Crews set a distribution transformer on its platform by crane, and workshops lift its cover out with core and coils attached. Two lugs on the cover take the hooks.

- Cover: flat 5 mm steel plate. The lugs stand near its two ends, 770 mm apart along its length.
- Eye: 42 mm, for the crews' hooks.
- Load: the filled transformer weighs up to 3,400 N, so 1,700 N straight up on each lug.
- A tamper seal's wire is tied round one side of one lug's eye. Its loop is 17 × 9 mm inside.
- Room: cover bolts and fittings leave 45 mm to either side of the eye's axis, along the cover.
- Hands and slings touch the lug, so it must have no burrs.
- It stays outdoors for decades, at −25 to +40 °C.
- The order is 3,000 a year.

The pull is modest, so the eye and the seal's wire set the size more than strength does. I cut the lug by laser from 8 mm S235 plate and weld it to the cover by its lower edge.

The top is a 35 mm radius about the 42 mm eye, which leaves 14 mm of metal round it. Beside the eye the stress is 1,700/(2 × 14 × 8) = 7.6 MPa, far below the yield of 235. That 14 × 8 mm section also passes through the seal's wire loop of 17 × 9 mm.

The eye's centre stands 40 mm above the cover, so 19 mm remain beneath the hole and the hook's tip has room to pass. From the round top the sides lean out by 6° to a foot 79 mm long. This gives the weld more length where it joins the thin cover, and still keeps within the 45 mm on either side. The lug is tumbled to take off burrs, then painted together with the cover.

CAD program (build123d, mm):

```python
"""Lifting lug, drawn lying flat: its foot, which is welded to the cover, lies on y = 0, and +y is up."""

from math import cos, radians, sin, tan
from build123d import *

LUG_R = 35
LUG_Z = 40
LUG_T = 8
LUG_HOLE = 42
LUG_LEAN = 6


def polar(r, angle):
    return r * cos(radians(angle)), r * sin(radians(angle))


x, rise = polar(LUG_R, LUG_LEAN)
foot = x + (LUG_Z + rise) * tan(radians(LUG_LEAN))
with BuildPart() as part:
    with BuildSketch():
        with BuildLine():
            Polyline((-x, LUG_Z + rise), (-foot, 0), (foot, 0), (x, LUG_Z + rise))
            ThreePointArc((x, LUG_Z + rise), (0, LUG_Z + LUG_R), (-x, LUG_Z + rise))
        make_face()
    extrude(amount=LUG_T / 2, both=True)
    with Locations((0, LUG_Z)):
        Hole(LUG_HOLE / 2)

result = part.part
```
